Steam enters an autoclave's chamber through the middle of its back head and would blow straight at the wrapped load. This part turns the jet aside.

- The head has a flat middle, 90 mm across, with the inlet at its centre. The inlet's bore is 9 mm.
- The part is fixed to that flat. Beyond it the head curves away.
- The tray's back end is 139 mm from the flat.
- Flow is up to 15 kg of steam an hour at 1.2 bar; the outlet must not throttle it. The same opening lets the chamber exhaust.
- Surroundings are wet steam at 121 °C, with occasional saline from broken bottles.
- 120 are needed a year.

A small bridge over the inlet does the job: a U, 60 mm wide, 60 mm long and 20 mm high, standing on its two legs.

The footprint comes from the head. The corners of a 60 mm square lie 42.4 mm from the centre, inside the flat's 45 mm radius, so both legs meet flat metal along their whole length and can be welded without shaping.

Steam leaves by the two open ends. Each is about 57 x 18.5 mm, so together they give 2,100 mm² against the inlet's 64 mm². The steady jet of about 53 m/s would leave at roughly 1.6 m/s if it filled them. In fact it clings to the bridge and leaves several times faster, but along the head and not at the load. Exhaust isn't throttled.

The jet's push is only about 0.2 N, so 1.52 mm sheet is ample. It is stainless 316 because of the saline, laser cut and folded to a 2 mm inside radius.

CAD program (CadQuery, mm):

```python
"""Baffle, drawn upside down: its back lies on z = 0, and the legs' ends, which are welded to the head, are at z = 20."""

import cadquery as cq

SHEET = 1.52
BAFFLE_W, BAFFLE_H, BAFFLE_R = 60, 20, 2
width = BAFFLE_W
height = BAFFLE_H
t = SHEET
radius = BAFFLE_R
length = BAFFLE_W

inside = (
    cq.Workplane("XY", origin=(0, 0, t))
    .box(width - 2 * t, length, height - t, centered=(True, True, False))
    .edges("|Y").edges("<Z")
    .fillet(radius)
)

piece = (
    cq.Workplane("XY")
    .box(width, length, height, centered=(True, True, False))
    .edges("|Y").edges("<Z")
    .fillet(radius + t)
    .cut(inside)
)

result = piece
```
